Bracket for two micro servos between a robot's left leg and its wheel-shaped foot, 200 a year. Datum: ankle axis; x outward, y rear from the foot's axis, z up, wheel upright.

- Servos: case 22.8 × 12.2, reaching 15.9 below the ears' underside and 6.8 above. Ear holes 27.8 apart. Shaft 6.1 from the end where the lead leaves.
- Ankle servo: shaft on the axis, pointing rearward; ears' underside y 7.6; lead end outward.
- Foot servo: shaft outward at y 0, z 17; ears' underside x 2.1; lead end forward.
- Leads leave toward the robot's middle.
- Leg: front plate y −15 to −17.4, with a seat 6.6 wide, 4 deep on the axis. Its outer edge passes 6.3 from the axis, leaning 10° inward, and must stop the wheel here; from here it swings 140° outward. Rear plate at y 22.5.
- Foot's back: x 14. Floor: z −18.5.

The robot (230 g) may rock 5° at most each way on its wheels.

The servos lie one above the other with a 4.3 mm shelf between them. Their pockets give 0.25 mm a side. The foot servo takes two screws. The ankle servo takes one, at its inner ear, because two rails hold its outer end. The rails stand 5 mm apart and let its lead through to a channel behind the front wall, where both leads run inward.

A pivot, 6 mm across and 4 long, turns in the leg's seat, so the servo's shaft doesn't carry the weight alone. A lug of radius 2 lies against the leg's edge when the wheel is upright. It stands 23.5 mm above the axis, for a long lever.

Against rocking I put a skid bar, 4.4 × 4.5 and 61 long, 1.5 mm above the floor. It touches at about 3°. The weight at its tip, 17.5 mm beyond the web, gives 2.3 × 17.5 / 14.2 = 2.8 MPa.

Printed in PLA on its outer face, the bracket has skid and pivot along the layers. The outer face stays 1.2 mm clear of the foot.

The model, in build123d:

```python
"""Left ankle. Built about the ankle axis; it carries both servos of its leg."""

import math
from build123d import *

ANKLE_X, ANKLE_Z = 25, 18.5  # the ankle axes run fore and aft
FOOT_RISE = 17  # foot axis above the ankle axis
POCKET_PLAY = 0.25
LEAD_IN = 0.4
PILOT = 1.6
LEG_BACK = 22.5
BOSS_D = 12.6
PIVOT_D = 6
PIVOT_L = 4
WAIST_X = 26.7
WAIST_Z = 45
ANKLE_FRONT, ANKLE_WALL, ANKLE_OUT, ANKLE_IN = -14.6, 1.6, 12.8, -18.5
ANKLE_LOW, ANKLE_TOP, POST_L = -9, 25.5, 7
ROOF_T, KERB_Y, KERB_TOP = 1.2, -5.5, -3.8
LEAD_SLOT = (-11.5, -3)  # in the roof, for the foot servo's lead and plug
LEAD_CHANNEL = 5  # for the ankle servo's lead
STOP_R, STOP_OUT = 2, 3  # the lug that bears on the leg when rolling
SKID_W, SKID_H, SKID_L, SKID_LIFT, SKID_WEB = 4.4, 4.5, 61, 1.5, 26
FOOT_X = 39
HUB_H = 4.6
SERVO_L, SERVO_W, SERVO_AX, SERVO_UP, SERVO_DOWN = 22.8, 12.2, 6.1, 6.8, 15.9
EARS_L = 32.3
EAR_T = 2.5
EAR_PITCH = 27.8
SERVO_COLLAR_H = 4
SPLINE_H = 3
SERVO_MID = SERVO_AX - SERVO_L / 2
EAR_HOLES = [SERVO_MID - EAR_PITCH / 2, SERVO_MID + EAR_PITCH / 2]
SPLINE_TOP = SERVO_UP + SERVO_COLLAR_H + SPLINE_H
HORN_H = 5.2
HORN_SOCKET = 2.5
HORN_T = 1.6
HORN_TOP = SPLINE_TOP - HORN_SOCKET + HORN_H
ANKLE_EAR_Y = LEG_BACK + HORN_T - HORN_TOP  # undersides of the ears
FOOT_EAR_X = FOOT_X + HUB_H - HORN_TOP
DOWN = (Align.CENTER, Align.CENTER, Align.MAX)
SIDES = (1, -1)


def block(xs, ys, zs, mode=Mode.ADD):
    """A box between two x, two y and two z, in the part being built."""
    corner = [min(v) for v in (xs, ys, zs)]
    add(Solid.make_box(*(max(v) - min(v) for v in (xs, ys, zs)), Plane(corner)), mode=mode)


def boss_normal(x, z, turn):
    """The direction from the ankle axis to where a leg's edge, coming from x, z, touches the round boss."""
    dx, dz = x - ANKLE_X, z - ANKLE_Z
    angle = math.atan2(dz, dx) + turn * math.acos(BOSS_D / 2 / math.hypot(dx, dz))
    return math.cos(angle), math.sin(angle)


def facing_front(y):
    """A sketch plane at y with x across and z up; it extrudes forward."""
    return Plane.XZ.offset(-y)


half = SERVO_W / 2 + POCKET_PLAY
case_in, case_out = SERVO_AX - SERVO_L - POCKET_PLAY, SERVO_AX + POCKET_PLAY
ear_in, channel = SERVO_MID - EARS_L / 2, ANKLE_FRONT + ANKLE_WALL
case_foot, case_top = ANKLE_EAR_Y - SERVO_DOWN, ANKLE_EAR_Y + SERVO_UP
seat, rear = FOOT_EAR_X + EAR_T - ANKLE_X, LEG_BACK - 0.5
skid_low, roof = SKID_LIFT - ANKLE_Z, half + ROOF_T
nx, nz = boss_normal(WAIST_X, WAIST_Z, -1)
stop_z = ANKLE_TOP - STOP_R
stop_x = (BOSS_D / 2 + STOP_R + 0.02 - nz * stop_z) / nx
with BuildPart() as ankle:
    # the ankle servo's box, open at the back and at its inner end; the leads run behind its front wall
    block((ANKLE_IN, ANKLE_OUT), (ANKLE_FRONT, case_top), (ANKLE_LOW, roof))
    block((ANKLE_IN, ANKLE_OUT - ANKLE_WALL), (channel, case_top), (-half, half), Mode.SUBTRACT)
    block(LEAD_SLOT, (channel, case_foot), (half, roof), Mode.SUBTRACT)
    # two rails guide that servo's outer end and bear its ear; its lead and grommet pass between them on the way in
    for s in SIDES:
        block((case_out, ANKLE_OUT), (case_foot, ANKLE_EAR_Y), (s * LEAD_CHANNEL / 2, s * half))
    # the post that its inner ear is screwed to, a kerb along that end, and the shelf between the two servos
    block((ear_in, case_in), (ANKLE_EAR_Y - POST_L, ANKLE_EAR_Y), (ANKLE_LOW, roof))
    block((ANKLE_IN - 1, case_in), (KERB_Y, ANKLE_EAR_Y), (ANKLE_LOW, KERB_TOP))
    block((FOOT_EAR_X - SERVO_DOWN - ANKLE_X, ANKLE_OUT), (-SERVO_AX, case_top), (half, FOOT_RISE - half))
    # the frame that the foot servo's ears are screwed to
    block((seat, ANKLE_OUT), (ANKLE_FRONT, rear), (half, ANKLE_TOP))
    block((stop_x, ANKLE_OUT), (ANKLE_FRONT, channel), (half, ANKLE_TOP))
    block((seat - EAR_T - 2, ANKLE_OUT), (-case_out, -case_in), (FOOT_RISE - half, FOOT_RISE + half), Mode.SUBTRACT)
    for mouth in (Plane((seat, -SERVO_MID, FOOT_RISE), (0, 1, 0), (1, 0, 0)), Plane((SERVO_MID, ANKLE_EAR_Y, 0), (1, 0, 0), (0, -1, 0))):
        with BuildSketch(mouth):  # lead-in of each servo's pocket
            Rectangle(case_out - case_in + 2 * LEAD_IN, 2 * half + 2 * LEAD_IN)
        extrude(amount=LEAD_IN, taper=45, mode=Mode.SUBTRACT)
    with BuildSketch(facing_front(channel)):  # the stop
        with Locations((stop_x, stop_z)):
            Circle(STOP_R)
            Rectangle(ANKLE_OUT - stop_x, 2 * STOP_R, align=(Align.MIN, Align.CENTER))
    extrude(amount=ANKLE_WALL + STOP_OUT)
    with BuildSketch(facing_front(ANKLE_FRONT)):  # the pivot
        Circle(PIVOT_D / 2)
    extrude(amount=PIVOT_L)
    chamfer(ankle.edges().group_by(Axis.Y)[0], LEAD_IN)
    with BuildPart() as skid:  # a bar with round noses and broken edges, on a web
        with BuildSketch(Plane.YZ.offset(ANKLE_OUT)) as side:
            with Locations((0, skid_low)):
                Rectangle(SKID_L, SKID_H, align=(Align.CENTER, Align.MIN))
            fillet(side.vertices().group_by(Axis.Y)[-1], SKID_H - 1.2)
            fillet(side.vertices().group_by(Axis.Y)[0], 0.8)
        extrude(amount=-SKID_W)
        chamfer(skid.faces().filter_by(Axis.X).edges(), LEAD_IN)
        block((ANKLE_OUT - SKID_W, ANKLE_OUT), (-SKID_WEB / 2, SKID_WEB / 2), (skid_low + SKID_H / 2, ANKLE_LOW))
    with Locations(Location((EAR_HOLES[0], ANKLE_EAR_Y, 0), (-90, 0, 0)), *[Location((seat, -y, FOOT_RISE), (0, -90, 0)) for y in EAR_HOLES]):
        Cylinder(PILOT / 2, POST_L, align=DOWN, mode=Mode.SUBTRACT)
        Cone(PILOT / 2, PILOT / 2 + 0.3, 0.3, align=DOWN, mode=Mode.SUBTRACT)

result = ankle.part
```
